Outer weather cover of a robotic mower; x from the drive axle (tail positive), z from the lawn, mm.

- Six posts of the watertight deck below carry it at (-318, ±148, 178), (-200, ±150, 204) and (96, ±150, 224); 4.2 mm thread-forming screws come from below.
- Wheels: 204 diameter, axle 102 high.
- Separate top covers fill the half outline (-304, 0), (-301, 89), (-232, 123), (-110, 125), (74, 111), (85, 0), less a 1 mm seam.
- A lidar collar, 55 diameter, passes through at (-361, 0, 205), tilted 22° forward.
- Below it lie a nose trim up to 156, side skirts up to 95 and a tail skirt up to 110.
- Each side takes a vent grille between x -144 and -71, z 119 and 237.
- Two 3 mm rain-sensing pins stand at (151, ±5, 222) under open sky and must drain.
- Two trim fins hang under the nose on 2.9 mm screws at (-418, ±95) and (-413, ±119).
- Sun, hosing, knocks; 100,000 a year.

The cover faces sun all season and has a large curved skin, so I mould it in ASA with an even 3.6 mm wall. It needn't be watertight, because the deck below is.

The lower edge steps with its neighbours: 157 mm at the nose, 96 along the sides and 112 at the tail. The wheel arches have a radius of 112 mm, 10 more than the wheel. A bevel runs round the top opening, and the lidar's hole is a cone about its tilted axis.

Six 8.6 mm bosses with 3.3 mm pilots reach down to the deck's posts, and four smaller ones take the fins' screws. The core forms them all. The grille windows face sideways, so each needs a slide in the tool.

The rain pins press into 2.94 mm holes in a 5 mm thick floor. This floor lies in a niche 26 mm wide that is open to the sky and to the rear, so rain can bridge the pins, as it must to be sensed, and then runs off instead of pooling. The floor is level, so the last drops between the pins have to dry.

CAD program (build123d, mm):

```python
"""Shell."""

import functools
import math
from build123d import *

DRAFT = 0.6  # least draft of mouldings, degrees
BIG_PILOT = 3.3
BIG_BOSS = 8.6
SMALL_PILOT = 2.3
SMALL_BOSS = 6.4
SHELL_WALL = 3.6
SHELL_NET = (
    ((-458, 0, 80), (-457, 50, 80), (-451, 100, 80), (-434, 137, 80), (-409, 163, 80), (-386, 175, 80), (-365, 181, 80), (-345, 185, 80)),
    ((-457, 0, 150), (-455, 50, 150), (-449, 100, 150), (-431, 134, 150), (-407, 158, 146), (-385, 168, 133), (-358, 177, 110), (-335, 185, 80)),
    ((-454, 0, 165), (-452, 50, 165), (-446, 98, 165), (-428, 129, 166), (-403, 152, 166), (-378, 164, 151), (-349, 175, 120), (-323, 186, 80)),
    ((-425, 0, 179), (-424, 50, 178), (-421, 98, 177), (-406, 129, 177), (-389, 151, 176), (-365, 163, 159), (-337, 175, 126), (-310, 186, 80)),
    ((-365, 0, 206), (-365, 55, 205), (-364, 105, 201), (-360, 134, 196), (-351, 154, 189), (-335, 163, 169), (-312, 175, 133), (-290, 187, 80)),
    ((-295, 0, 229), (-295, 55, 228), (-295, 108, 224), (-294, 137, 219), (-291, 157, 209), (-283, 165, 179), (-270, 176, 138), (-258, 188, 80)),
    ((-220, 0, 247), (-220, 55, 246), (-220, 110, 242), (-220, 139, 238), (-220, 159, 226), (-218, 166, 191), (-214, 177, 142), (-210, 189, 80)),
    ((-160, 0, 257), (-160, 55, 256), (-160, 110, 253), (-159, 139, 250), (-156, 159, 237), (-155, 166, 197), (-163, 177, 144), (-168, 190, 80)),
    ((-120, 0, 261), (-120, 55, 260), (-120, 110, 256), (-114, 139, 252), (-108, 157, 239), (-110, 165, 200), (-134, 177, 147), (-148, 191, 80)),
    ((-88, 0, 263), (-88, 55, 262), (-88, 110, 259), (-84, 140, 254), (-80, 168, 238), (-90, 200, 223), (-121, 203, 150), (-130, 206, 80)),
    ((-45, 0, 265), (-45, 55, 264), (-45, 110, 261), (-45, 141, 257), (-48, 177, 245), (-58, 204, 230), (-85, 207, 160), (-95, 210, 80)),
    ((15, 0, 266), (15, 55, 265), (15, 108, 263), (15, 141, 259), (15, 176, 247), (15, 204, 228), (15, 207, 160), (15, 210, 80)),
    ((75, 0, 266), (75, 52, 265), (72, 104, 263), (70, 140, 260), (69, 171, 248), (71, 202, 214), (78, 206, 155), (80, 209, 80)),
    ((122, 0, 263), (121, 50, 262), (118, 100, 260), (112, 135, 258), (108, 164, 244), (105, 192, 203), (104, 201, 150), (103, 206, 80)),
    ((149, 0, 257), (147, 48, 255), (142, 96, 252), (138, 128, 249), (131, 153, 231), (123, 176, 192), (120, 192, 145), (117, 200, 80)),
    ((164, 0, 206), (163, 48, 205), (159, 96, 204), (152, 129, 200), (144, 153, 185), (135, 174, 160), (129, 187, 125), (126, 195, 80)),
    ((175, 0, 80), (174, 48, 80), (170, 96, 80), (162, 130, 80), (153, 154, 80), (144, 173, 80), (137, 184, 80), (133, 190, 80)),
)
WHEEL_R, ARCH_R = 102, 112
AXLE_Z = WHEEL_R
NOSE_Z, SILL_Z, TAIL_Z = 157, 96, 112  # the shell's lower edge
SHELL_EDGE = ((-520, NOSE_Z, 0), (-397, NOSE_Z, 16), (-348, SILL_Z, 6), (-118, SILL_Z, 6), (-106, TAIL_Z, 0), (230, TAIL_Z, 0))  # x, z, radius
OPENING = ((-304, 0, 1200), (-301, 89, 24), (-232, 123, 150), (-110, 125, 1200), (74, 111, 36), (85, 0, 600))  # half outlines are x, y, radius
OPENING_BEVEL = 4
SHELL_POSTS = ((-318, 148, 178), (-200, 150, 204), (96, 150, 224))  # x, y and the height of the screw boss's foot
SCOOP = ((-144, 119, 2), (-130, 120, 3), (-122, 149, 90), (-102, 191, 90), (-71, 217, 6), (-76, 230, 10), (-99, 237, 11), (-118, 206, 60), (-134, 160, 150))  # x, z, radius
SCOOP_LAP = 1.6
RAIN_PINS = (151, 5)
RAIN_Z = 222
RAIN_D = 3
RAIN_FLOOR = 5
RAIN_NICHE = (146.5, 26)
LIDAR_AT, LIDAR_TILT = (-361, 0, 205), 22
COLLAR_R = 27.5
FIN_Z = 153.5
FIN_T = 3
FIN_SCREWS = ((-418, 95), (-413, 119))
DISC_X = -190
SIDE = Plane.XZ  # sketches of x and z; its normal points to -y


def slope(degrees):
    return math.tan(math.radians(degrees))


def paired(points):
    """Each point and its twin on the other side."""
    return [(x, side * y, *rest) for x, y, *rest in points for side in (1, -1)]


def whole(half):
    """A half outline and its mirror image; square corners on the middle line drop out."""
    both = [*half, *((x, -y, r) for x, y, r in half[::-1] if y)]
    return [c for c in both if c[1] or c[2]]


def oblong(length, width, r, x=0.0, y=0.0):
    return [(x + a * length / 2, y + b * width / 2, r) for a, b in ((-1, -1), (1, -1), (1, 1), (-1, 1))]


def outline(corners, z=0.0, grow=0.0):
    """A closed wire through rounded corners (x, y, radius), moved outward by grow."""
    points = [Vector(c[0], c[1], z) for c in corners]
    way = math.copysign(1, sum(a.cross(b).Z for a, b in zip(points, points[1:] + points[:1])))
    bends = []
    for k, (p, corner) in enumerate(zip(points, corners)):
        a, b = (p - points[k - 1]).normalized(), (points[(k + 1) % len(points)] - p).normalized()
        turn = math.atan2(a.cross(b).Z, a.dot(b)) * way
        p += Vector(a.Y + b.Y, -a.X - b.X) * (way * grow / (1 + a.dot(b)))
        reach = max(corner[2] + math.copysign(1, turn) * grow, 0.3) * math.tan(abs(turn) / 2) if corner[2:] and corner[2] else 0
        bends.append((p - a * reach, a, p + b * reach, reach))
    edges = []
    for (start, heading, end, reach), following in zip(bends, bends[1:] + bends[:1]):
        edges += ([Edge.make_tangent_arc(start, heading, end)] if reach else []) + [Edge.make_line(end, following[0])]
    return Wire(edges)


def slab(corners, z0, z1, grow=0.0, draft=0.0, on=Plane.XY):
    """An outline at z0, grown by grow, that runs to z1 and narrows on its way by the draft."""
    if not draft:
        return on * Solid.extrude(Face(outline(corners, z0, grow)), (0, 0, z1 - z0))
    return on * Solid.make_loft([outline(corners, z0, grow), outline(corners, z1, grow - abs(z1 - z0) * slope(draft))], ruled=True)


def peg(x, y, z0, z1, d, draft=DRAFT, on=Plane.XY):
    """A boss or hole of diameter d at z0 that narrows toward z1 by the draft."""
    base, height = Plane((x, y, z0), x_dir=(0.6, 0.8, 0), z_dir=(0, 0, z1 - z0)), abs(z1 - z0)
    return on * (Solid.make_cone(d / 2, d / 2 - height * slope(draft), height, base) if draft else Solid.make_cylinder(d / 2, height, base))


def turned(profile, x=0.0, y=0.0):
    """A profile of (r, z) or (r, z, corner radius) revolved about an upright axis."""
    return Pos(x, y) * Rot(Z=53) * Solid.revolve(SIDE * Face(outline(profile)), 360, Axis.Z)


def along(poles, t):
    """The point at t on the uniform cubic B-spline of these poles, which ends in the first and the last, and its heading there."""
    padded = [poles[0] * 2 - poles[1], *poles, poles[-1] * 2 - poles[-2]]
    k = min(int(t), len(poles) - 2)
    s = t - k
    weights = ((1 - s) ** 3, 3 * s**3 - 6 * s**2 + 4, -3 * s**3 + 3 * s**2 + 3 * s + 1, s**3), (-3 * (1 - s) ** 2, 9 * s**2 - 12 * s, -9 * s**2 + 6 * s + 3, 3 * s**2)
    return [sum((p * (w / 6) for p, w in zip(padded[k:], row)), Vector()) for row in weights]


@functools.cache
def spots(net, steps):
    """Rows of points on the skin of a net, each with the outward normal."""
    columns = list(zip(*([Vector(x, -y, z) for x, y, z in row[:0:-1]] + [Vector(p) for p in row] for row in net)))
    rows = []
    for i in range((len(net) - 1) * steps + 1):
        poles, rates = zip(*(along(column, i / steps) for column in columns))
        rows.append([(p, along(rates, t)[0].cross(heading).normalized()) for t in (j / 2 for j in range(2 * len(columns) - 1)) for p, heading in [along(poles, t)]])
    (p, normal), middle = rows[len(rows) // 2][len(columns) - 1], Vector(DISC_X, 0, AXLE_Z)
    way = math.copysign(1, normal.dot(p - middle))
    return [[(p, n * way) for p, n in row] for row in rows]


@functools.cache
def skin(net, grow=0.0):
    """The solid under the skin of a net, moved outward by grow."""
    rows, sections = spots(net, 3), []
    for row in rows:
        level = lambda k: row is rows[0] or row is rows[-1] or k in (0, len(row) - 1)  # the skin's borders keep their height
        points = [p + (Vector(n.X, n.Y) if level(k) else n) * grow for k, (p, n) in enumerate(row)]
        sections.append(Wire([Edge.make_spline(points, parameters=list(range(len(points)))), Edge.make_line(points[-1], points[0])]))
    return Solid.make_loft(sections)


def height(solid, x, y):
    """How high the solid's top lies there."""
    return max(p.Z for p, _ in solid.find_intersection_points(Axis((x, y, 0), (0, 0, 1))))


def under_edge(grow=0.0):
    """All that lies below the shell's lower edge, wheel arches aside."""
    return slab([*SHELL_EDGE, (SHELL_EDGE[-1][0], 0, 0), (SHELL_EDGE[0][0], 0, 0)], -260, 260, grow, on=SIDE)


def arches(grow=0.0):
    return peg(0, AXLE_Z, -260, 260, 2 * (ARCH_R + grow), 0, on=SIDE).rotate(Axis((0, 0, AXLE_Z), (0, 1, 0)), 143)


def scoop_prism(grow, draft=-DRAFT):
    """The scoop's outline driven through the shell's left side."""
    return slab(SCOOP, 135, 215, grow, draft, on=SIDE)


def lidar_place():
    return Pos(LIDAR_AT) * Rot(Y=-LIDAR_TILT)


def opening_cutter():
    """The top opening, with a bevel that follows the shell."""
    edge, flare = ((slab(whole(OPENING), 190, 290, grow) & skin(SHELL_NET)).faces().sort_by(Axis.Z)[-1].outer_wire() for grow in (0, OPENING_BEVEL + 1))
    spokes = [(p, flare.closest_points(p)[0]) for p in (edge.position_at(k / 96) for k in range(96))]
    rings = zip(*([(p.X, p.Y, 190), (p.X, p.Y, p.Z - 2.1), (q.X, q.Y, q.Z + 0.6), (q.X, q.Y, 290)] for p, q in spokes))
    return Solid.make_loft([Wire([Edge.make_spline(list(ring), periodic=True, parameters=list(range(97)))]) for ring in rings], ruled=True)


def shell_bosses():
    """Screw bosses under the shell: x, y, foot, diameter and pilot hole"""
    return [(*p, BIG_BOSS, BIG_PILOT) for p in paired(SHELL_POSTS)] + [(*p, FIN_Z + FIN_T, SMALL_BOSS, SMALL_PILOT) for p in paired(FIN_SCREWS)]


def rain_niche(grow=0.0):
    return slab(oblong(30, RAIN_NICHE[1], 3, RAIN_NICHE[0] + 15), RAIN_Z - grow * RAIN_FLOOR / SHELL_WALL, 262, grow, -1)


inside, window = skin(SHELL_NET, -SHELL_WALL), scoop_prism(-SCOOP_LAP - 0.5)
with BuildPart() as shell:
    add(skin(SHELL_NET))
    add(under_edge(), mode=Mode.SUBTRACT)
    add(arches(), mode=Mode.SUBTRACT)
    add(inside, mode=Mode.SUBTRACT)
    add([opening_cutter(), window, window.mirror(Plane.XZ)], mode=Mode.SUBTRACT)
    add(lidar_place() * turned([(0, -8), (COLLAR_R - 3.5, -8), (COLLAR_R + 8.5, 4), (0, 4)]), mode=Mode.SUBTRACT)
    add([peg(x, y, z, 290, d, -DRAFT) & skin(SHELL_NET, -SHELL_WALL / 2) for x, y, z, d, _ in shell_bosses()])
    add([peg(x, y, z, height(inside, x, y) - 0.3, pilot) for x, y, z, _, pilot in shell_bosses()], mode=Mode.SUBTRACT)
    add(rain_niche(SHELL_WALL) & skin(SHELL_NET, -SHELL_WALL / 2))
    add([rain_niche(), *(peg(x, y, RAIN_Z - RAIN_FLOOR, RAIN_Z, RAIN_D - 0.06, 0) for x, y in paired([RAIN_PINS]))], mode=Mode.SUBTRACT)

result = shell.part
```
